Everything that meets the docked robot's tail, except dust, sits in this head on the bay's rear wall. Datum: floor under the tower's centre; y to the rear.

- Wall: radius 196 about x 0, y −130, with openings behind each item.
- Robot's tail: y 43 at z 41, y 40 at z 84.
- Two spring contacts: x ±36, z 84.3; barrel 6 × 13.5, flange seated at y 41.
- Refill water: x 0, z 84.3; a hose of 4 mm bore behind, a soft cup of 4.1 mm bore in front, its back at y 47.
- Infrared beacon, 16 × 7, at x 0, z 63; transceiver, 10 × 7, at x −18, z 84.3. Both look forward.
- Wash water: elbow with a 5 mm spigot, pointing down at x 0, y 54.5, its shoulder at z 41.3; its inlet runs back through the wall at z 48.
- Screws: two bosses in the wall at x ±36, z 48, for 2.9 × 9.5 tapping screws.

It is wet and warm there, and the robot can push with 40 N. 300,000 a year.

The contacts and the refill cup must keep their places relative to each other, so one ABS moulding carries them all. It is a box 96 wide and 58 high with 2 mm walls, open at the rear, its back edge cut to the wall's 196 mm radius.

The face lies at y 47, 4 mm or more behind the robot's tail. Only what must touch comes forward. Two 9.4 mm posts hold the contacts at y 41 in press seats, so their flanges take the push. A 4.4 mm spigot carries the cup. The same bore goes on through the wall in a smooth, tapered spigot for the hose, 4.8 mm at its root and 4.4 to 4.3 mm where the hose sits.

Two windows in the face take the infrared units from behind. The elbow presses into a 4.95 mm hole in the floor and drips straight down. Two screws, sunk in deep wells, hold the head from the front. It leaves the mould toward the robot; one pin on a slide forms the elbow's hole.

The model, in OpenSCAD:

```openscad
// Dock head.

$fn = 96;
eps = 0.01;

DRAFT = 0.6;
SIDES = [1, -1];  // signs of x
SEAT_LAND = 2.4;
MEDIUM = [2.9, 2.3, 3.2, 6];
REAR_WINDOW_Z = 63.5;
CONTACT_Y = 36;
TYRE_D = 70;
AXLE_Z = TYRE_D / 2;
BASE_TOP = 20;
BAY_TOP = 140;
BAY_Y = -130;
BAY_R = 196;
CUP = [0, 54.5];
DOCK_AXLE = [-132.8, 46.9];
DOCK_PITCH = 3;
DOCK_Z = round(10 * (DOCK_AXLE[1] + 170.5 * sin(DOCK_PITCH)
                     + (REAR_WINDOW_Z - AXLE_Z) * cos(DOCK_PITCH))) / 10;
HEAD_FACE = 47;
HEAD_SCREWS = [for (s = SIDES) [s * 36, 48]];
HEAD_SCREW_Y = 59.5;
BEACON_Z = 63;
CONTACT_SEAT = 41;
HEAD_BOTTOM = 39;
LINK_X = -18;

contact_places = [for (s = SIDES) [s * CONTACT_Y, DOCK_Z]];
nozzle = [0, DOCK_Z];

// The moulded hole that grips steel of this diameter without cracking.
function tight(d) = d - min(0.01 * d, 0.08);

// Discs at (x, z) points, extruded along Y from start to end, narrowing by the draft.
module drawn(d, points, start, end, angle = DRAFT) {
    length = abs(end - start);
    for (p = points)
        translate([p[0], start, p[1]])
            rotate([end > start ? -90 : 90, 0, 0])
                cylinder(h = length, r1 = d / 2, r2 = d / 2 - length * tan(angle));
}

// A rounded rectangle in x and z, extruded the same way.
module drawn_rect(x0, x1, z0, z1, r, start, end, angle = DRAFT) {
    hull()
        drawn(2 * r, [for (x = [x0 + r, x1 - r], z = [z0 + r, z1 - r]) [x, z]], start, end, angle);
}

// A profile of (radius, y) points, turned about the Y direction at each (x, z) point.
module turned(profile, points) {
    for (p = points)
        translate([p[0], 0, p[1]])
            rotate([-90, 0, 0])
                rotate_extrude()
                    polygon(profile);
}

// Press seats: a straight land at the bottom, widening by the draft from there to the mouth.
module seats(d, points, mouth, bottom, lead_in = 1.5) {
    r = tight(d) / 2;
    land = bottom + SEAT_LAND;
    turned([
        [0, bottom - eps],
        [r, bottom - eps],
        [r, land],
        [r + (mouth - land) * tan(lead_in), mouth],
        [0, mouth]
    ], points);
}

module nozzle_bore(d, waist, start, end, angle) {
    r = d / 2;
    turned([
        [0, start],
        [r + (waist - start) * tan(angle), start],
        [r, waist],
        [r + (end - waist) * tan(angle), end],
        [0, end]
    ], [nozzle]);
}

// The round front wall of the bay.
module bay() {
    height = BAY_TOP - BASE_TOP + 1;
    translate([0, BAY_Y, BASE_TOP - 1])
        cylinder(h = height, r1 = BAY_R, r2 = BAY_R - height * tan(DRAFT), $fn = 1440);
}

module slot(width, height, centre) {
    translate([centre[0] - width / 2, HEAD_FACE - 1, centre[1] - height / 2])
        cube([width, 4, height]);
}

difference() {
    union() {
        intersection() {
            union() {
                difference() {
                    drawn_rect(-48, 48, HEAD_BOTTOM, 97, 6, 67, HEAD_FACE, 1);
                    drawn_rect(-46, 46, HEAD_BOTTOM + 2, 95, 4, 67 + eps, HEAD_FACE + 2, 1);
                }
                drawn(10.6, HEAD_SCREWS, HEAD_FACE + 1, 66);
            }
            bay();
        }
        drawn(9.4, contact_places, HEAD_FACE + 1, HEAD_FACE + 9);
        drawn(9.4, contact_places, HEAD_FACE + 1, CONTACT_SEAT);
        drawn(4.8, [nozzle], HEAD_FACE + 1, 76, 0.5);
        drawn(4.4, [nozzle], HEAD_FACE + 1, HEAD_FACE - 4, 1);
    }
    nozzle_bore(1.9, HEAD_FACE + 10, HEAD_FACE - 7, 77, 0.5);
    drawn(7.2, HEAD_SCREWS, HEAD_FACE - 1, HEAD_SCREW_Y);
    drawn(MEDIUM[2], HEAD_SCREWS, HEAD_FACE, 70, 0);
    seats(6, contact_places, HEAD_FACE + 10, CONTACT_SEAT, DRAFT);
    slot(16.2, 7.2, [0, BEACON_Z]);
    slot(10.2, 7.2, [LINK_X, DOCK_Z]);
    translate([CUP[0], CUP[1], HEAD_BOTTOM - 1])
        cylinder(h = 4, d = tight(5));
}
```
